One flat deck carries the motors, arms and circuit board of a small table-top robot. Datum: its centre and top face. The arms point to 30, 150 and 270 degrees; for each, x runs outward and y square to it, anticlockwise. Sizes in mm.

- Each arm, 8.5 thick, swings in the plane y = 0 about an axis at x = 39, 10 above the top. It dips through the deck from x = 30 outward.
- Each motor has two brackets, held by M3 screws from below at (24.35, 32) and (73.85, 32). Their 5 mm square pegs, 3 long, stand at (22.45, 22) and (71.95, 22). The outer bracket reaches x = 78.3.
- Six M3 posts carry the deck at radius 87, every 60 degrees from 0.
- The board hangs on M3 spacers at radius 21, at 60, 180 and 300 degrees. Motor plugs, 7.6 x 2.6, pass through the middle.
- A hand leans on the centre with 100 N.
- Three a year.

Everything here is a hole or an edge in one plane, so I laser-cut it from acrylic sheet in a single run. A hexagon 160 mm across flats puts its corners over the posts and its flats under the arms, with 1.75 mm left outside the outer brackets.

Each arm gets a slot 20 mm wide, open at the edge and starting at x = 25. That leaves 5.75 mm on each side of the arm.

The slots set the thickness. Each third of the deck takes 33 N on a 57 mm lever, and at the narrowest row of holes 29.5 mm of width remains. At 5 mm thick that is 15 MPa; at 3 mm it would be 43, too much beside holes in acrylic.

The peg holes are 5.5 x 5.2 mm: close along the motor's shaft, which keeps the arm in the middle of its slot, and looser along the motor. M3 holes are 3.6 mm. Six of them ring the 20 mm centre hole that passes the plugs; the board uses three.

The part in CadQuery (millimetres):

```python
"""Top deck. Its underside is z = 0 here; the top face, the brief's datum, is z = 5."""

import math
import cadquery as cq

M3_CUT = 3.6                          # clearance hole in the acrylic
LEGS = (150, 270, 30)                 # the ways in which the three arms point
SHEET_T = 5
DECK_AF, DECK_CORNER_R = 160, 2
CORNER_CIRCLE_R = 87
SLOT_W, SLOT_START, SLOT_CORNER_R = 20, 25, 3
LEAD_HOLE_D = 20
BOARD_CIRCLE_R = 21
SERVO_L = 40.4
SERVO_AXIS = 10.1                     # output's axis from the nearer end
SERVO_MID = SERVO_AXIS - SERVO_L / 2
EAR_PITCH = 49.5
EAR_Y = 19.5                          # the ears' underside from the arm's plane
BRACKET_W = 8.8
FOOT_HOLE = 12.5                      # from the face that bears on the ear
PEG_W = 5
PEG_CORNER_R = 1
PEG_AT = ((PEG_W - BRACKET_W) / 2, PEG_W / 2)    # the peg is flush with the bracket's side nearer the deck's centre
PEG_PLAY = (0.5, 0.2)                 # along the servo, and along its shaft
SHOULDER_R = 39
BRACKET_XS = [SHOULDER_R - SERVO_MID + side * EAR_PITCH / 2 for side in (-1, 1)]


def polar(r, angle):
    return r * math.cos(math.radians(angle)), r * math.sin(math.radians(angle))


def turned(angle, x, y):
    """A point of the leg at that angle, in the robot's frame."""
    c, s = polar(1, angle)
    return x * c - y * s, x * s + y * c


def hexagon(across_flats, corner_r, thickness):
    return (
        cq.Workplane("XY")
        .polygon(6, across_flats / math.cos(math.radians(30)))
        .extrude(thickness)
        .edges("|Z")
        .fillet(corner_r)
    )


CORNERS = [polar(CORNER_CIRCLE_R, 60 * k) for k in range(6)]
FOOT_HOLES = [[turned(leg, x, EAR_Y + FOOT_HOLE) for leg in LEGS] for x in BRACKET_XS]    # inner, outer

# the arms dip into these slots
slot = (
    cq.Workplane("XY")
    .center(SLOT_START + DECK_AF / 2, 0)
    .rect(DECK_AF, SLOT_W)
    .extrude(SHEET_T)
    .edges("|Z")
    .fillet(SLOT_CORNER_R)
)

# for the brackets' pegs
peg_holes = (
    cq.Workplane("XY")
    .pushPoints([(x + PEG_AT[0], EAR_Y + PEG_AT[1]) for x in BRACKET_XS])
    .rect(PEG_W + PEG_PLAY[0], PEG_W + PEG_PLAY[1])
    .extrude(SHEET_T)
    .edges("|Z")
    .fillet(PEG_CORNER_R)
)

deck = (
    hexagon(DECK_AF, DECK_CORNER_R, SHEET_T)
    .faces(">Z")
    .workplane(origin=(0, 0, SHEET_T))
    .pushPoints([(0, 0)])
    .hole(LEAD_HOLE_D)
    .polarArray(BOARD_CIRCLE_R, 0, 360, 6)
    .hole(M3_CUT)
    .pushPoints(CORNERS + FOOT_HOLES[0] + FOOT_HOLES[1])
    .hole(M3_CUT)
)
for leg in LEGS:
    deck = deck.cut(slot.rotate((0, 0, 0), (0, 0, 1), leg))
    deck = deck.cut(peg_holes.rotate((0, 0, 0), (0, 0, 1), leg))

result = deck
```
